On each side of an amphibious toy car one shaft brings the motor's power into a wet gear housing. This gear hands it on, forward and rearward.

- It meshes with two equal idlers, one ahead and one behind on a straight line, each 17.6 mm away: 24 teeth, module 0.8, 20 degrees, 5.6 mm wide.
- The shaft turns at up to 1,225 rpm, and the idlers must turn at 1,020.
- From the gear's outer end the steel shaft has a hexagon, 3.2 mm across flats and 5.5 mm long; further in it is round, 2.97 mm. It is pushed in from the outer side.
- Thrust faces of the housing stand 6.2 mm apart. The inner one is 6.8 mm in diameter, the outer one a ring from 5 to 7.3 mm.
- Torque: 0.253 N m at most, both ways.
- Water, sand, little grease.
- 200,000 pieces a year.

The speeds and the centre distance give 20 teeth. Steel would rust or cost too much here; acetal runs wet against its own kind and moulds to shape.

0.253 N m at the 8 mm pitch radius is 32 N. If one mesh takes it all, the tooth root sees about 22 MPa over 5.6 mm of face. The tighter spot is the bore: on about 5.2 mm of full hexagon the pressure at the corners reaches some 28 MPa. Acetal carries both, provided the hexagon fits closely, so the bore has only 0.04 mm of play. Its lead-in is on the outer side, where the shaft enters.

The hub is 6 mm long and stands 0.2 mm proud of the teeth at each end, so only its 6.6 mm faces rub and 0.2 mm of float remains. Both sides are cored out to a 1.8 mm web, which keeps the wall even and the teeth round as they cool.

CAD program (CadQuery, mm):

```python
"""Drive gear. z = 0 is its inner end; the shaft enters from the outer end, at z = 6."""

import math
import cadquery as cq

WHEEL_M = 0.8
DRIVE_Z = 20
BACKLASH = 0.15  # of the module, a pair
GEAR_L = 6
GEAR_FACE = 5.6
GEAR_WEB = 1.8
SHAFT = dict(head=4.8, head_l=2, neck=3.2, neck_l=5.5, d=2.97, end=2.5, end_l=9.5, lead=0.9)


def hexagon(flats):
    r = flats / math.sqrt(3)
    return [(r * math.cos(k * math.pi / 3), r * math.sin(k * math.pi / 3)) for k in range(6)]


def teeth(module, count, z0, z1):
    """A toothed disc, 20 degree involute; a tooth lies on +x."""
    pitch = module * count / 2
    base, root, tip = pitch * math.cos(math.radians(20)), pitch - 1.25 * module, pitch + module
    low = max(base, root)
    mid = (low + tip) / 2

    def involute(r):
        a = math.acos(min(base / r, 1))
        return math.tan(a) - a

    def half(r):
        return module * (math.pi / 2 - BACKLASH / 2) / (2 * pitch) + involute(pitch) - involute(r)

    def at(r, k, side):
        angle = 2 * math.pi * k / count + side * half(r)
        return (r * math.cos(angle), r * math.sin(angle))

    profile = cq.Workplane("XY", origin=(0, 0, z0)).moveTo(*at(root, 0, -1))
    for k in range(count):
        if k:
            profile = profile.lineTo(*at(root, k, -1))
        if low > root:
            profile = profile.lineTo(*at(low, k, -1))
        profile = (
            profile.threePointArc(at(mid, k, -1), at(tip, k, -1))
            .lineTo(*at(tip, k, 1))
            .threePointArc(at(mid, k, 1), at(low, k, 1))
        )
        if low > root:
            profile = profile.lineTo(*at(root, k, 1))
    return profile.close().extrude(z1 - z0)


def recess(r0, r1, z0, z1):
    """The ring that is cored out of a gear's face, from z0 down to its web."""
    return (
        cq.Workplane("XZ")
        .polyline([(r0, z0), (r1, z0), (r1 - 0.1, z1), (r0 + 0.1, z1)])
        .close()
        .revolve(360, (0, 0), (0, 1))
    )


def hexagon_bore(flats, length):
    """With a lead-in at its upper end."""
    lead_in = (
        cq.Workplane("XY", origin=(0, 0, length - 0.3))
        .polyline(hexagon(flats))
        .close()
        .workplane(offset=0.3)
        .polyline(hexagon(flats + 0.6))
        .close()
        .loft(ruled=True)
    )
    return cq.Workplane("XY").polyline(hexagon(flats)).close().extrude(length).union(lead_in)


count = DRIVE_Z
hub_d = 7
bore = hexagon_bore(SHAFT["neck"] + 0.04, GEAR_L)

face = (GEAR_L - GEAR_FACE) / 2
rim = WHEEL_M * (count / 2 - 1.25) - 1.4

result = (
    teeth(WHEEL_M, count, face, face + GEAR_FACE)
    .cut(recess(hub_d / 2, rim, face, (GEAR_L - GEAR_WEB) / 2))
    .cut(recess(hub_d / 2, rim, face + GEAR_FACE, (GEAR_L + GEAR_WEB) / 2))
    .union(cq.Workplane("XY").circle((hub_d - 0.4) / 2).extrude(GEAR_L))  # thrust faces
    .cut(bore)
)
```
